- Job: takes the drive motor's torque to two idler gears in a crawler's side case.
- Datum: the gearhead's mounting face, on the motor's axis.
- Motor shaft: 8 mm, 20 mm long, 7 mm over a flat that starts 5 mm out.
- Idlers: module 1, 20 degrees, 26 teeth at 20.5 mm and 38 teeth at 26.5 mm between centres. Their faces run from 5.3 to 11.3 mm.
- A bush in the case, bore 12.03 mm, from 11.8 to 21.8 mm, is meant to take the side load so that the gearhead does not.
- Room: radius 10 mm round the axis; a fixed wall ends at 4 mm.
- Torque 4.2 N m, peak 10 N m, both ways, at 35 rpm; at worst all through one mesh.
- Packed in grease. 100 a year.

The centre distances fix 15 teeth: 20.5 mm less the idler's 13 mm leaves a 7.5 mm pitch radius. At the peak one mesh carries 10 / 0.0075 = 1,333 N on a 6 mm face, so the steel is 16MnCr5, hobbed and case-hardened.

Gear and journal are one piece. The journal is 11.97 mm across, just under the 12.5 mm root circle, so the hob can run out over it. It is ground after hardening and lies in the bush for 8 mm. Even with the whole mesh force of 1,420 N on it, the pressure is about 15 MPa.

The bush does not spare the gearhead altogether. The mesh force acts at 8.3 mm, between the gearhead and the bush, and the journal's middle in the bush is at 15.8 mm. With the gearhead's front bearing taken at its mounting face, that bearing keeps 7.5 / 15.8 = 47% of the force: 670 N at the peak and 280 N at 4.2 N m. A second bush on the gearhead's side of the teeth has no room, as only 1.3 mm is free between wall and gear.

So the drive motor's designer is asked for a gearhead whose front output bearing is at least as strong as a 608 ball bearing, 8 x 22 x 7 mm. Its static rating of about 1,370 N is twice the 670 N, and its dynamic rating of about 3,300 N gives (3,300 / 280)³ = 1,600 million turns at 280 N. It fits in the 36 mm gearhead, inside the M3 mounting threads on their 28 mm circle. The gearhead's length, face and shaft stay the same, and the pinion is drawn for them.

The bore is 8.05 mm with a broached flat, which needs no key. A keyway would cut into the 2 mm of wall between bore and journal. Each tooth is 0.1 mm thin at the pitch circle, for backlash.

The model, in CadQuery:

```python
"""Pinion. z = 0 is the gear's inner face, 5.3 mm out from the gearhead's mounting face, and z points away from the gearhead."""

import math
import cadquery as cq

PINION_Z = 15
GEAR_W = 6
BACKLASH = 0.1
JOURNAL_D = 12


def polar(r, degrees):
    return r * math.cos(math.radians(degrees)), r * math.sin(math.radians(degrees))


def gear_teeth(teeth):
    """Involute spur teeth of module 1 and 20 degrees, the first on +x."""
    pitch, angle = teeth / 2, math.radians(20)
    base, root, tip = pitch * math.cos(angle), pitch - 1.25, pitch + 1
    radii = [max(base, root) + (tip - max(base, root)) * (k / 4) ** 1.5 for k in range(5)]
    rolled = [math.acos(min(1, base / r)) for r in radii]
    half = [math.degrees((math.pi / 2 - BACKLASH) / teeth + math.tan(angle) - angle - math.tan(a) + a) for a in rolled]
    step = 360 / teeth
    sketch = cq.Workplane("XY").moveTo(*polar(root, -half[0]))
    for k in range(teeth):
        mid = k * step
        rise, fall = ([polar(r, mid + s * h) for r, h in zip(radii, half)] for s in (-1, 1))
        if base > root:
            sketch = sketch.lineTo(*rise[0])
        sketch = (
            sketch.spline(rise[1:], includeCurrent=True)
            .threePointArc(polar(tip, mid), fall[-1])
            .spline(fall[-2::-1], includeCurrent=True)
        )
        if base > root:
            sketch = sketch.lineTo(*polar(root, mid + half[0]))
        sketch = sketch.threePointArc(polar(root, mid + step / 2), polar(root, mid + step - half[0]))
    return sketch.close()


PINION_L, PINION_BORE, PINION_FLAT = 14.5, 8.05, 3.03  # on the gearhead's 8 mm shaft, 7 over its flat
JOURNAL_R = JOURNAL_D / 2 - 0.015

journal = (
    cq.Workplane("XY", origin=(0, 0, GEAR_W))
    .circle(JOURNAL_R)
    .extrude(PINION_L - GEAR_W)
    .faces(">Z")
    .chamfer(0.4)
)

flat_half = math.sqrt((PINION_BORE / 2) ** 2 - PINION_FLAT**2)
bore = (
    cq.Workplane("XY")
    .moveTo(PINION_FLAT, -flat_half)
    .lineTo(PINION_FLAT, flat_half)
    .threePointArc((-PINION_BORE / 2, 0), (PINION_FLAT, -flat_half))
    .close()
    .extrude(PINION_L)
)

gear = gear_teeth(PINION_Z).extrude(GEAR_W).union(journal).cut(bore)

result = gear
```
